Each picker anchors its toothed belts in three places, and one part should serve all of them: 900 a year. The belt is HTD 5M, 15 mm wide, and pulls with up to 560 N.

Take the toothed face as z = 0 and the middle of the grip as the origin, belt along y. A clamp 28 wide and 30 long presses the belt down with four M3 screws on a 22 x 20 mm rectangle, entering from above.

Two of the beds lie in a channel 28.5 mm wide and 2 deep on an aluminium arm. The arm has pairs of M4 threads 13 mm apart, 22.5 mm from the origin at one end and 25.75 at the other. The first of these beds must slide about 6 mm for tensioning. An M4 jack screw runs above its centre line, 5.6 mm over the toothed face. The third bed hangs on its clamp's screws alone.

Six grooves at 5 mm pitch share the pull, 93 N each. They are 3.6 wide and 2.2 deep, milled 18.6 long so that their rounded ends lie outside the 15 mm belt.

The bed is 28 x 45 x 6 mm. It slides in the channel with 0.5 mm of play, and 3.8 mm of floor stays under the grooves. The clamp's screws thread straight into it, which is why it is C45 steel: M3 threads 6 mm deep then stand repeated belt changes.

A 15 mm tail carries two slots, 10.5 x 4.5 mm, giving an M4 screw 6.5 mm of travel. They lie 13 apart, so a key passes on either side of the jack screw. With its threads at 25.75 mm, the other arm bed bears on the slots' ends and cannot creep. The third leaves its slots empty, which is cheaper than a second part.

The part in FreeCAD (millimetres):

```python
"""Belt bed."""

import FreeCAD as App
import Part
from FreeCAD import Vector

CLEARANCE = {3: 3.4, 4: 4.5, 5: 5.5, 6: 6.6}


def grid_of(across, along):
    return [(a, b) for a in across for b in along]


def about(middle, pitch, count=2):
    return [middle + pitch * (k - (count - 1) / 2) for k in range(count)]


BELT_PITCH = 5
BED_W = 28
BED_L = 30
BED_TAIL = 15
BED_T = 6
BED_GROOVE = (18.6, 3.6, 2.2)
CLAMP_SCREWS, BED_SLOT, BED_TRAVEL = grid_of((-11, 11), (-10, 10)), (BED_L + BED_TAIL) / 2, 6.5
BED_SLOTS = about(0, 13)  # a key reaches their screws on either side of the jack screw


def drilled(places, diameter, depth):
    return [Part.makeCylinder(diameter / 2, depth, Vector(x, y, -depth)) for x, y in places]


def slotted(places, length, width, depth, angle=0):
    r = width / 2
    h = length / 2 - r
    wire = Part.Wire([
        Part.LineSegment(Vector(-h, -r, 0), Vector(h, -r, 0)).toShape(),
        Part.Arc(Vector(h, -r, 0), Vector(h + r, 0, 0), Vector(h, r, 0)).toShape(),
        Part.LineSegment(Vector(h, r, 0), Vector(-h, r, 0)).toShape(),
        Part.Arc(Vector(-h, r, 0), Vector(-h - r, 0, 0), Vector(-h, -r, 0)).toShape(),
    ])
    slot = Part.Face(wire).extrude(Vector(0, 0, -depth))
    slot.rotate(Vector(0, 0, 0), Vector(0, 0, 1), angle)
    return [slot.translated(Vector(x, y, 0)) for x, y in places]


bed = Part.makeBox(BED_W, BED_L + BED_TAIL, BED_T, Vector(-BED_W / 2, -BED_L / 2, -BED_T))
bed = bed.makeFillet(2, [e for e in bed.Edges if e.BoundBox.ZLength > BED_T / 2])
bed = bed.cut(
    slotted([(0, y) for y in about(0, BELT_PITCH, 6)], *BED_GROOVE)
    + drilled(CLAMP_SCREWS, 3, BED_T)
    + slotted([(x, BED_SLOT) for x in BED_SLOTS], BED_TRAVEL + 4, CLEARANCE[4], BED_T, 90)
)

result = bed
Part.show(result)
```
